Needed: 300 gears a year that drive the hollow input sleeve of a robot's forearm gearbox. The sleeve's end face is the datum, z = 0, and z grows away from the gearbox. The sleeve is 66 mm outside and has six M5 threads on a 56 circle. A 22-tooth pinion, module 2, runs 90 mm from the axis, its teeth from z = 4 to 20. A 30 mm shaft passes through the middle at a different speed, and its end needs support here in a drawn-cup needle bearing, 37 outside and 12 long. A 44 mm hub on that shaft, with its retaining ring, comes as near as z = 17.5. The gear turns at up to 970 rpm with 46 N·m at peak, in grease.

At 90 mm centres and module 2, the mate of 22 teeth has 68. It is turned and hobbed from 16MnCr5, then case-hardened; pilot and bearing seat are ground afterwards, since hardening moves them. The teeth are 14 wide, within the pinion's 16, so small errors in position cost no contact.

A 66 mm recess, 6 deep, centres the gear on the sleeve. Its 14 mm web takes the six screws and, in its middle, the needle bearing, with a 1.5 mm lip as end stop. One piece so carries both the drive and the shaft, and keeps them concentric.

On the outer side a 70 mm recess, 5 deep, sinks the M5 heads flush and leaves room for the neighbouring hub and ring. Peak tooth force is 46/0.068 = 680 N, small for this width.

The part in CadQuery (millimetres):

```python
"""J4 gear. Here z = 0 is the web's outer face, on which the screw heads bear, and z grows toward the gearbox; the sleeve's end face, the brief's datum, lies at z = 14."""

import math
import cadquery as cq

LEAD_IN = 0.5  # chamfer of turned corners
CUP_PRESS = 0.03


def polar(r, angle):
    return r * math.cos(math.radians(angle)), r * math.sin(math.radians(angle))


HOLLOW = 66
BACKLASH = 0.1  # the flanks stay as hobbed and hardened, for the shop has no gear grinder

module, teeth, z0, z1 = 2, 68, -5, 9
TAIL_BEARING = (30, 37, 12)

J4_GEAR_WEB = 14
TAIL_SEAT = 1.5


def half_gap(module, teeth, r, backlash=BACKLASH):
    """Half the angle of an involute tooth gap at radius r, in degrees."""
    def involute(a):
        return math.tan(a) - a
    pitch, pressure = module * teeth / 2, math.radians(20)
    roll = math.acos(min(1, pitch * math.cos(pressure) / r))
    return math.degrees((math.pi * module / 2 + backlash) / (2 * pitch) - involute(pressure) + involute(roll))


def tooth_gaps(module, teeth, z0, z1):
    """A tooth stands on +x."""
    pitch = module * teeth / 2
    root, tip = pitch - 1.25 * module, pitch + 1.2 * module
    left, right = ([polar(r, side * half_gap(module, teeth, r)) for r in (root, pitch, tip)] for side in (1, -1))
    gap = (
        cq.Workplane("XY", origin=(0, 0, z0))
        .moveTo(*left[0])
        .threePointArc(left[1], left[2])
        .lineTo(*right[2])
        .threePointArc(right[1], right[0])
        .close()
        .extrude(z1 - z0)
        .val()
    )
    return (
        cq.Workplane("XY")
        .polarArray(0, 180 / teeth, 360, teeth)
        .eachpoint(lambda loc: gap.moved(loc))
    )


tip = module * (teeth + 2) / 2
sleeve = 78 / 2
recess = 70 / 2
web_bore = 34 / 2
cup = (TAIL_BEARING[1] - CUP_PRESS) / 2
hollow = HOLLOW / 2
end = 20

# Corners (radius, z); every outer corner is chamfered
profile = [
    # outside
    (tip - LEAD_IN, z0),
    (tip, z0 + LEAD_IN),
    (tip, z1 - LEAD_IN),
    (tip - LEAD_IN, z1),
    (sleeve, z1),
    (sleeve, end - LEAD_IN),
    (sleeve - LEAD_IN, end),
    # bore
    (hollow + LEAD_IN, end),
    (hollow, end - LEAD_IN),
    (hollow, J4_GEAR_WEB),
    (cup + LEAD_IN, J4_GEAR_WEB),
    (cup, J4_GEAR_WEB - LEAD_IN),
    (cup, TAIL_SEAT),
    (web_bore + LEAD_IN, TAIL_SEAT),
    (web_bore, TAIL_SEAT - LEAD_IN),
    (web_bore, LEAD_IN),
    (web_bore + LEAD_IN, 0),
    (recess, 0),
    (recess, z0 + LEAD_IN),
    (recess + LEAD_IN, z0),
]

blank = cq.Workplane("XZ").polyline(profile).close().revolve(360, (0, 0, 0), (0, 1, 0))

holes = cq.Workplane("XY").polarArray(56 / 2, 0, 360, 6).circle(5.5 / 2).extrude(J4_GEAR_WEB)

result = blank.cut(tooth_gaps(module, teeth, z0, z1)).cut(holes)
```
